A launcher's throwing tube tilts between two fixed cheeks. This part sits at the right-hand pivot, serves as its bearing and shows the angle. All heights are from the tube's ear, outward.

- At the pivot the cheek lies from 0.25 to 2.5 mm and has a 6.8 mm hole.
- An M4 x 10 screw with an 8 mm head holds the part to the ear. Its tip must not go deeper than 4.6 mm below the ear's face, where balls pass.
- Tightening the screw must not clamp the cheek.
- Seven marks, 0.6 mm wide and 8° apart, are cut in the cheek between radii of 17.8 and 20.3 mm.
- A clamping knob, 14 mm across, turns with the tube. It sits 14 mm from the pivot, 42° away from the reading line, and its grip starts at 4.0 mm.
- It tilts through 48° by hand and needs no grease.
- One per machine, 4,000 a year.

The screw has to be tight while the cheek stays free, so the part is a stepped sleeve that stands on the ear. Its 6.6 mm barrel passes through the 6.8 mm hole. Its 9 mm flange begins at 2.7 mm, which leaves the cheek about 0.45 mm of end play.

The flange's top is at 5.8 mm. A 10 mm screw then ends 4.2 mm below the ear. A top at 5.4 mm would put the tip exactly at the limit and leave nothing for the screw's own tolerance: an M4 x 10 may be 0.29 mm too long, and would then reach 4.89 mm. From 5.8 mm the longest screw ends at 4.49 mm, inside the limit.

The needle grows from the flange, 1.5 mm thick. It tapers from 4 mm wide to 1 mm at a radius of 17.5, just short of the marks, so it can be read against a 0.6 mm line. The taper also keeps it about 1 mm clear of the knob.

I mould it in acetal, which turns dry in the cheek. Nothing keys it to the ear: it is set against the scale and held by the screw.

CAD program (FreeCAD, mm):

```python
"""Tilt pointer. z runs outward from the tube's middle; the ear's face, the brief's zero, is at z = 26.8."""

import FreeCAD as App
import Part
from FreeCAD import Vector

YOKE_X = 29.3
EAR_X = 26.8
PIVOT_D = 6.6
POINTER_L = 17.5
POINTER_T = 1.5
POINTER_TOP = 32.6  # keeps the longest M4 x 10 out of the balls' way


def sharp(points):
    """A face with straight sides through the points."""
    return Part.Face(Part.makePolygon(points + points[:1]))


def turned(profile):
    """A revolve of corners (radius, z) about the z axis."""
    section = sharp([Vector(r, 0, z) for r, z in profile])
    return section.revolve(Vector(0, 0, 0), Vector(0, 0, 1), 360)


needle = True

under = YOKE_X + 0.2
p = turned([(2.1, EAR_X), (PIVOT_D / 2 - 0.3, EAR_X), (PIVOT_D / 2, EAR_X + 0.4), (PIVOT_D / 2, under), (4.5, under), (4.5, POINTER_TOP), (2.1, POINTER_TOP)])
if needle:
    outline = [(3, -2), (POINTER_L, -0.5), (POINTER_L, 0.5), (3, 2)]
    pad = sharp([Vector(x, y, under) for x, y in outline]).extrude(Vector(0, 0, POINTER_T))
    p = p.fuse(pad).removeSplitter()

result = p
Part.show(result)
```
